- Hand lever that locks a drone's unfolded arm by pulling two hinge halves together.
- Datum: the lever's pivot. X outward along the arm, Y toward the arm, Z up from the level of the arm's axis; shut position.
- Pivot: 8 mm shoulder screw in a bush of 10 mm outside, 12 mm long. Slots in both hinge halves leave at least 14.7 mm of height.
- Catch: roller, 24 mm diameter and 15 mm wide, centred at (−92,−2.5).
- Springs in the hinge, squeezed by 0.8 mm, pull back with 800 N when shut. The lever must stay shut by itself and open by 100°.
- A 6 mm sprung safety pin, its tip chamfered by 1.5 mm, rises from below to Z −2.5 at (−112.5,−1). The closing lever must push it down, then let it in.
- The hinge's side faces lie at Y −11, the arm's surface behind them at about Y −1.
- Worked with gloves, no tools, 50 N at most.
- 200 wanted each year.

The lever is a hook that rolls over the catch and goes past centre, so the 800 N hold it shut. It is milled from 7075-T6, because web, hook and grip lie at different heights and the hook carries the full pull.

The web is 14 mm thick to run in the slots. The pull bends the lever most where it passes round the roller, in a floor 7 mm thick and 44 mm wide: 800 × 16 / (44 × 7² / 6) is about 36 MPa. The hook is 17 mm wide, which leaves 5 mm of metal on each side of the 6.6 mm safety hole.

Outside the hinge the lever widens to 44 mm, a grip for a gloved hand. Its lip lies 144 mm from the pivot and stands more than 20 mm off the arm, so fingers get behind it. I expect about 40 N to shut it, to be tested.

A ramp under the hook's tip presses the safety pin down on the way in.

CAD program (build123d, mm):

```python
"""Latch lever. Origin on its pivot. The hook rolls the springs on in its last 9 degrees and comes to rest 2.5 past the line of centres, where the
safety pin snaps into it. At the lip, which stands 23 off the arm, it should take about 40 N to shut and less than 25 N to open."""

from build123d import *

CLEAR = {3: 3.4, 4: 4.5, 5: 5.5, 6: 6.6, 8: 9}  # ISO 273 clearance holes
CHEEK_Y = -44
LATCH_AT = (52, -33)
CATCH_AT = (-40, -35.5)
LATCH_WEB = 14
ROLLER_D = 24
LEVER_BUSH_D = 10
HOOK_W = 17
HOOK_TIP = 12
SAFETY_AT = (-60.5, -34)
PLUNGER_D = 6
UP = (0, 0, 1)
DOWN = (0, 0, -1)
EAST = (1, 0, 0)
CUT, ON_BASE = Mode.SUBTRACT, (Align.CENTER, Align.CENTER, Align.MIN)


def level(z):
    return Plane.XY.offset(z)


def station(x):
    """The plane across X at x: its sketches are in (y, z), and it extrudes toward +X."""
    return Plane.YZ.offset(x)


def plan(corners, plane=Plane.XY):
    """A sketch through corners (x, y) or (x, y, radius)."""
    with BuildSketch(plane) as sketch:
        Polygon(*[corner[:2] for corner in corners], align=None)
        for x, y, radius in (corner for corner in corners if len(corner) == 3):
            fillet(sketch.vertices().sort_by_distance((x, y, 0))[0], radius)
    return sketch.sketch


def rounds(d, length, points, way=UP, mode=Mode.ADD):
    with Locations(*[Plane(point, z_dir=way) for point in points]):
        Cylinder(d / 2, length, align=ON_BASE, mode=mode)


def holes(d, depth, points, way=DOWN):
    rounds(d, depth, points, way, CUT)


HOOK_FACE = CATCH_AT[0] - LATCH_AT[0] - ROLLER_D / 2 - 0.03

face, back, inner = HOOK_FACE, HOOK_FACE - HOOK_W, CHEEK_Y - LATCH_AT[1]
clear, outer, heel, lip = inner - 4, inner - 11, -13.8, -144
grip = [(back - 7, inner - 12, 6), (lip, inner - 13, 1.5), (lip, inner - 17, 1.5), (back - 5, inner - 17, 10), (back + 3, outer, 10), (-50, outer, 30), (heel, clear)]
hook = [(face, clear, 4), (face, HOOK_TIP, 1), (face - 3, HOOK_TIP + 1.5, 1), (back + 3, HOOK_TIP - 1, 3), (back, HOOK_TIP - 7, 3), (back, clear, 6)]
with BuildPart() as lever:
    web = [(8, -8, 7.9), (8, 8, 7.9), (-12, 8, 8), (-34, -7, 10), (-70, -7, 10), (-78, clear, 6), *hook, *grip, (-3, -8)]
    extrude(plan(web), amount=LATCH_WEB / 2, both=True)
    for side in (-1, 1):
        extrude(plan([(heel, inner), (-74, inner), (-78, clear, 6), (back, clear), *grip], level(side * LATCH_WEB / 2)), amount=15, dir=(0, 0, side))
    ramp = [(HOOK_TIP - 7, -LATCH_WEB / 2), (HOOK_TIP + 2, -LATCH_WEB / 2), (HOOK_TIP + 2, 4.8 - LATCH_WEB / 2)]  # pushes the safety pin down
    extrude(plan(ramp, station(back)), amount=HOOK_W, dir=EAST, mode=CUT)
    holes(LEVER_BUSH_D, LATCH_WEB, [(0, 0, LATCH_WEB / 2)])
    holes(CLEAR[PLUNGER_D], LATCH_WEB, [(SAFETY_AT[0] - LATCH_AT[0], SAFETY_AT[1] - LATCH_AT[1], LATCH_WEB / 2)])

result = lever.part
```
